Four of these hold up the chamber of a benchtop centrifuge: a 3 mm steel shelf that carries a guard ring and a chilled bowl.

Take the top of the 3 mm chassis sheet as datum. The shelf's underside is 64 mm above it. Sheet and shelf each have a 9 mm hole on the support's axis, 210 mm from the rotor's axis. The guard ring on the shelf ends only 1 mm below the cabinet's deck, so height matters. Keep within 36 mm diameter around the axis.

Shelf, guard, bowl and coil weigh about 12 kg, or 12 × 9.81 / 4 = 29 N for each support. The worst case is a burst rotor with 13 kJ, which shoves and twists the guard sideways. That share is not known and will be settled by a type test.

The surroundings are room air with some damp. Yearly need: 6,000.

Weight hardly loads this part. At its weakest section, through a thread, 29 N on 264 mm² is 0.1 MPa. The sideways shove of a burst decides instead, and since its size is unknown I chose a short, solid bar.

It is 20 mm round S235, sawn to 64 mm, tumbled and zinc plated against damp. The length sets the shelf's height directly. An error of 1 mm upwards would bring the guard ring against the deck, so the sawn ends are the faces to control.

Each end has an M8 thread 16 mm deep, which suits the 9 mm holes in chassis and shelf. An M8 × 16 screw passes 3 mm of sheet and takes 13 mm of thread, so it clamps before it reaches the thread's end. There are 6 mm of steel around the thread, and the middle of the bar stays solid.

The part in build123d (millimetres):

```python
"""Post."""

from build123d import *

BOTTOM = (Align.CENTER, Align.CENTER, Align.MIN)
CUT = Mode.SUBTRACT
TAP_DRILL = {4: 3.3, 5: 4.2, 6: 5, 8: 6.8}
PLATE = 3
BASE_Z = 20
FLOOR_Z = BASE_Z + PLATE
SHELF_Z = 87
POST_D = 20
POST_H = SHELF_Z - FLOOR_Z
POST_THREAD = 16


def rod(start, way, d, length):
    return Solid.make_cylinder(d / 2, length, Plane(start, z_dir=way))


def threaded(start, way, m, depth):
    """A blind tapped hole, with its tap drill going on below the thread."""
    return rod(start, way, m, depth) + rod(start, way, TAP_DRILL[m], depth + 0.6 * m)


with BuildPart() as post:
    Cylinder(POST_D / 2, POST_H, align=BOTTOM)
    add([threaded((0, 0, 0), (0, 0, 1), 8, POST_THREAD), threaded((0, 0, POST_H), (0, 0, -1), 8, POST_THREAD)], mode=CUT)

result = post.part
```
